Design the upright web inside a machine foot. Two stand side by side in each foot, and we build 32 a year.

Heights count from the floor, lengths from the leg's axis. The sole's upper face is at 10 mm and is flat to 302 mm each way. The foot's top plate has its underside at 100 mm and reaches 310 mm each way. Both lie against the web's edges.

A seat 160 mm long, centred, sits between the two webs at 25 to 55 mm height. It brings in the leg's 320 kN, shared by the pair. Cross ties meet the web at 258 to 268 mm from the axis, just under the top plate. The floor pushes back along the whole length. Expect wet rock and grit.

The sole and the top plate act as flanges, so this piece mainly carries shear. It is a plain trapezoid of 10 mm S355, laser-cut, with no bends or holes.

Its height is the 90 mm between the two plates. At the bottom it is 600 mm long, which stays on the sole's flat part.

One web takes 160 kN from the seat and spreads it over 600 mm. Beyond the seat's edge lie 220 mm, so the shear there is 160 × 220 / 600 = 59 kN. On 10 x 90 mm that is 65 MPa.

Alone, the web would not survive the bending: 59 kN × 110 mm on 13,500 mm³ is about 480 MPa. It therefore needs its long welds to both plates.

The ends slope in to 540 mm at the top, which still covers the ties at 268 mm.

The model, in build123d:

```python
"""Foot rib, drawn lying flat: x runs along the foot from the leg's axis, y up from the sole's upper face, which is 10 mm above the floor."""

from build123d import *

FOOT_T = 10
FOOT_H = 100
FOOT_RIB_L = (600, 540)


def outline(*corners, mode=Mode.ADD):
    """A polygon in the open sketch; a third number rounds its corner."""
    face = Face(Wire.make_polygon([c[:2] for c in corners]))
    for x, y, radius in (c for c in corners if len(c) == 3):
        face = face.fillet_2d(radius, [face.vertices().sort_by_distance((x, y, 0))[0]])
    add(face, mode=mode)


lengths = FOOT_RIB_L
height = FOOT_H - FOOT_T

with BuildPart() as plate:
    with BuildSketch():
        outline((-lengths[0] / 2, 0), (lengths[0] / 2, 0), (lengths[1] / 2, height), (-lengths[1] / 2, height))
    extrude(amount=FOOT_T)

result = plate.part
```
